- A thumb-operated lock that slides along two sprung steel arms to hold tweezers shut. Yearly need: 2,000.
- Datum: x from the tool's front edge, lock in its rear (open) position.
- Arms: 11 mm wide, 1.5 mm thick, 7.2° apart, widening forward. Their outer faces must be held 12.6 mm apart at x = 48.8.
- Finger ribs start at x = 69.8 on both outer faces; nothing may rub on them.
- The lower arm has a hole 4.5 mm wide, from x = 65.5 to 67.5, with a chamfered front edge. The lock must catch here, even while the arms are pinched together.
- Forward travel is 16 mm, ending on the lower jaw's back face at x = 24.5, 11 mm wide.
- The lock goes on over the joined heel, 8 mm wide.
- A plate under the tool passes 0.17 mm below the lower arm at x = 15.5 and falls away rearward at 6.5°.
- 50 N thumb push at either end. Dry running, isopropanol washing, static-dissipative.

One moulding in dissipative PEEK does the wedging, the detent and both stops. A single core pulls forward, so the passage opens that way at 0.5°.

The throat at x = 48.8 is rounded to 3 mm and rides up the upper arm. The floor ends at x = 67.5, ahead of the ribs; behind it the tail is open below.

A tongue 14.5 mm long, 5 mm wide and about 1.5 mm thick is slit free in the floor. Its barb rises 0.7 mm, with a 45° front to climb out and a square back to stop. Riding on the steel strains the root by 1.5 × 1.44 × 0.7 / 12.8² = 0.9%. A 50 N push on the barb loads the root to 50 / (5 × 1.44) + 50 × 1.07 / (5 × 1.44² / 6) = 38 MPa.

Two ledges reach over the lower arm and keep the barb engaged during a pinch. They stand 8.6 mm apart to pass the heel, and their front ends, at x = 40.5, meet the jaw after 16 mm.

The nose slopes, because a square one would strike the plate when locked.

CAD program (build123d, mm):

```python
"""Sleeve. Origin: the middle of the mouth."""

from math import cos, radians, tan
from build123d import *

DRAFT, CORE_DRAFT = 1, 0.5
ARM_W = 11
ARM_T = 1.5
BEND_X = 125
SLOPE = 3.6
CHEEK_X, FLANK_X, MOUTH_X, WAIST_X, TAIL_X = 40.5, 47, 48, 58.5, 75.7
CHEEK_W, WAIST_W, TAIL_W = 16.6, 13.6, 19.4  # the tail's width before its corners are rounded
CHEEK_R, FLANK_R, TAIL_R, SLEEVE_EDGE_R = 2, 8, 3.5, 0.8
RIDGE_X, RIDGE_R, DISH_XS = 51.5, 4, (53, 68.5)
CHEEK_Z, NIB_Z, SLEEVE_Z, DISH_Z = 6, 7.9, 8.3, 7.9
WINDOW_X, WINDOW_D, NIB_D = 71.2, 2.7, 3
CAM_X, CAM_R, LEAD_IN = 48.8, 3, 15  # the rounded throat that closes the arms
FLOOR_END_X, SLEEVE_PLAY, END_PLAY = 67.5, 0.25, 0.02  # the floor ends ahead of the ribs
LEDGE_GAP, LEDGE_W, LEDGE_T, LEDGE_PLAY = 8.6, 2, 1.5, 0.15  # keep the sleeve on the lower arm in a pinch
TONGUE_X, TONGUE_W, TONGUE_T, TONGUE_R, SLIT_W = 53, 5, 1.4, 1.5, 1  # the detent's spring, cut free in the floor
BARB_L, BARB_W, BARB_H = 2.4, 3, 0.7  # its 45 degree front is the detent, its square back the rear stop
RISE, CORE_RISE = (tan(radians(angle)) for angle in (2 * SLOPE, CORE_DRAFT))
CAM_Z = (ARM_T + ARM_T / cos(radians(2 * SLOPE)) + (BEND_X - CAM_X) * RISE) / 2
REACH = 60  # past the top and bottom of the passage


def at_x(sketch, *stations):
    """The sketch's corners at these stations."""
    return [corner for corner in sketch.vertices() if any(abs(corner.X - x) < 0.01 for x in stations)]


def inside_plan(front, back):
    """The sleeve's inside width between two stations; it opens toward the front."""
    flank = [(x - MOUTH_X, ARM_W / 2 + SLEEVE_PLAY + (FLOOR_END_X - x) * CORE_RISE) for x in (back, front)]
    with BuildSketch() as plan:
        Polygon(*flank, *[(x, -y) for x, y in flank[::-1]], align=None)
    return plan.sketch


def sleeve_passage(front=CHEEK_X - 1):
    """The room for the arms: flared at the mouth, and clear of the upper arm behind the throat."""
    back = FLOOR_END_X + 1
    with BuildPart() as passage:
        with BuildSketch(Plane.XZ.shift_origin((-MOUTH_X, 0, 0))) as side:
            Polygon((front, 0), (back, 0), (back, CAM_Z - (back - CAM_X) * CORE_RISE), (CAM_X, CAM_Z),
                    (front, CAM_Z + (CAM_X - front) * tan(radians(LEAD_IN))), align=None)
            fillet(at_x(side, CAM_X), CAM_R)
        extrude(amount=ARM_W, both=True)
        mirror(about=Plane.XY)
        extrude(inside_plan(front, back), amount=REACH, both=True, mode=Mode.INTERSECT)
    return passage.part


def tail_room():
    """Behind the floor the sleeve is open below, so that nothing rubs on the ribs."""
    front = FLOOR_END_X + (2 * CAM_Z - BARB_H) * tan(radians(DRAFT)) - END_PLAY
    with BuildPart() as room:
        with BuildSketch(Pos(front - MOUTH_X, 0, CAM_Z)):
            Rectangle(TAIL_W, ARM_W + 4 * SLEEVE_PLAY, align=(Align.MIN, Align.CENTER))
        extrude(amount=-2 * SLEEVE_Z, taper=-DRAFT)
    return room.part


end = FLOOR_END_X - MOUTH_X
floor_z = (FLOOR_END_X - CAM_X) * CORE_RISE - CAM_Z
with BuildPart() as sleeve:
    with BuildSketch(Pos(-MOUTH_X, 0)) as plan:
        with BuildLine():
            cheek = Polyline((CHEEK_X, 0), (CHEEK_X, CHEEK_W / 2), (FLANK_X, CHEEK_W / 2))
            waist = ThreePointArc(cheek @ 1, (WAIST_X, WAIST_W / 2), (TAIL_X, TAIL_W / 2))
            Line(waist @ 1, (TAIL_X, 0))
            mirror(about=Plane.XZ)
        make_face()
        for x, radius in ((CHEEK_X, CHEEK_R), (FLANK_X, FLANK_R), (TAIL_X, TAIL_R)):
            fillet(at_x(plan, x), radius)
    extrude(amount=SLEEVE_Z + 1, dir=(0, 0, 1))
    draft(sleeve.faces().filter_by(Plane.XY, reverse=True), Plane.XY, DRAFT)
    # Sloping nose and thumb dish
    with BuildSketch(Plane.XZ.shift_origin((-MOUTH_X, 0, 0))) as side:
        with BuildLine():
            dish = ThreePointArc((DISH_XS[0], SLEEVE_Z), (sum(DISH_XS) / 2, DISH_Z), (DISH_XS[1], SLEEVE_Z))
            Polyline(dish @ 1, (TAIL_X + 1, SLEEVE_Z), (TAIL_X + 1, 0), (CHEEK_X - 1, 0), (CHEEK_X - 1, CHEEK_Z),
                     (RIDGE_X, SLEEVE_Z), dish @ 0)
        make_face()
        fillet(at_x(side, RIDGE_X, *DISH_XS), RIDGE_R)
    extrude(amount=TAIL_W, both=True, mode=Mode.INTERSECT)
    flanks = sleeve.faces().filter_by(lambda face: abs(face.normal_at().Z) < 0.1)
    fillet([edge for edge in flanks.edges() if edge.bounding_box().min.Z > CHEEK_Z], SLEEVE_EDGE_R)
    # Open between the cheeks
    extrude(inside_plan(CHEEK_X - 1, MOUTH_X), amount=SLEEVE_Z, mode=Mode.SUBTRACT)
    mirror(about=Plane.XY)
    # Nib
    with BuildSketch():
        Circle(NIB_D / 2)
    extrude(amount=NIB_Z)
    add(sleeve_passage(), mode=Mode.SUBTRACT)
    # Ledges
    for way in (1, -1):
        for x in (CHEEK_X, FLOOR_END_X + 1):
            shrink = 2 * (FLOOR_END_X - x) * CORE_RISE
            with BuildSketch(Plane.YZ.offset(x - MOUTH_X)):
                with Locations((way * (LEDGE_GAP + LEDGE_W) / 2, floor_z + ARM_T + LEDGE_PLAY + LEDGE_T / 2)):
                    Rectangle(LEDGE_W - shrink, LEDGE_T - shrink)
        loft()
    # Barb
    with BuildSketch(Plane.XZ.shift_origin((end, 0, floor_z))):
        Polygon((-BARB_L - BARB_H, -BARB_H), (1, -BARB_H), (1, BARB_H), (BARB_H - BARB_L, BARB_H), align=None)
    extrude(amount=BARB_W / 2, both=True)
    add(tail_room(), mode=Mode.SUBTRACT)
    # Tongue: thinned from below, with a slit at each side
    with BuildSketch(Plane.XZ), Locations((end, -CAM_Z - TONGUE_T - TONGUE_R)):
        SlotCenterToCenter(2 * (FLOOR_END_X - TONGUE_X), 2 * TONGUE_R)
    extrude(amount=(TONGUE_W + SLIT_W) / 2, both=True, mode=Mode.SUBTRACT)
    with BuildSketch(Pos(end, 0, floor_z + BARB_H)), GridLocations(0, TONGUE_W + SLIT_W, 1, 2):
        SlotCenterToCenter(2 * (FLOOR_END_X - TONGUE_X), SLIT_W)
    extrude(amount=-SLEEVE_Z, taper=-DRAFT, mode=Mode.SUBTRACT)
    with BuildSketch(Pos(WINDOW_X - MOUTH_X, 0)):
        Circle(WINDOW_D / 2)
    extrude(amount=SLEEVE_Z, mode=Mode.SUBTRACT)

result = sleeve.part
```
